- Forms the inside of a U-turn for a chain of 4.76 mm steel balls in a linear guide.
- Datum: the turn's axis. Ball centres run on a half circle of radius 4.25 mm about it; the outer wall belongs to a tunnel 5.2 mm wide.
- Seat in the end cap: half round, radius 2.5 mm, 7.0 mm long along the axis. The part must stay in it by itself until assembly.
- A flat steel face closes the seat, in the plane of the axis.
- Grease has to pass lengthways between this part and the steel face.
- Balls slide and roll past at up to 0.75 m/s, pushed with up to 10 N, in grease, −10 to +70 °C.
- 80,000 a year.

Balls rub here all the time under little load, which suits acetal. The piece is half a spool, flat at the back, with no undercut, so a simple mould can hold many cavities.

The running groove has a 2.6 mm radius about the balls' path, continuing the 5.2 mm tunnel. At its bottom it comes within 1.65 mm of the axis. A half-round channel, 1.6 mm wide, runs along the flat back for grease, which leaves 0.85 mm of wall at the thinnest place.

To stay put before the steel face traps it, the spool is 7.08 mm long in its 7.0 mm seat and grips by its ends. Its radius is 2.45 mm, 0.05 mm less than the seat's, so the ends alone do the gripping. Small 0.2 mm chamfers lead it in.

CAD program (FreeCAD, mm):

```python
"""Return guide."""

import math

import FreeCAD as App
import Part
from FreeCAD import Vector

LEAD_IN, PLAY = 0.2, 0.1
PATH_D = 5.2
TURN_R = 4.25
GUIDE_R, GUIDE_L, GUIDE_GRIP, GUIDE_GROOVE = 2.5, 7, 0.08, 1.6  # the guide's seat, which grips it by its ends

end = (GUIDE_L + GUIDE_GRIP) / 2
bottom = GUIDE_GROOVE / 2  # hollow, for the grease
top = GUIDE_R - PLAY / 2
half = math.sqrt((PATH_D / 2) ** 2 - (TURN_R - top) ** 2)  # where the path cuts the top

outline = Part.makePolygon([
    Vector(-half, top, 0),
    Vector(-end + LEAD_IN, top, 0),
    Vector(-end, top - LEAD_IN, 0),
    Vector(-end, bottom, 0),
    Vector(end, bottom, 0),
    Vector(end, top - LEAD_IN, 0),
    Vector(end - LEAD_IN, top, 0),
    Vector(half, top, 0),
])
path = Part.Arc(
    Vector(half, top, 0),
    Vector(0, TURN_R - PATH_D / 2, 0),
    Vector(-half, top, 0),
).toShape()
profile = Part.Face(Part.Wire(outline.Edges + [path]))

result = profile.revolve(Vector(0, 0, 0), Vector(1, 0, 0), 180)
Part.show(result)
```
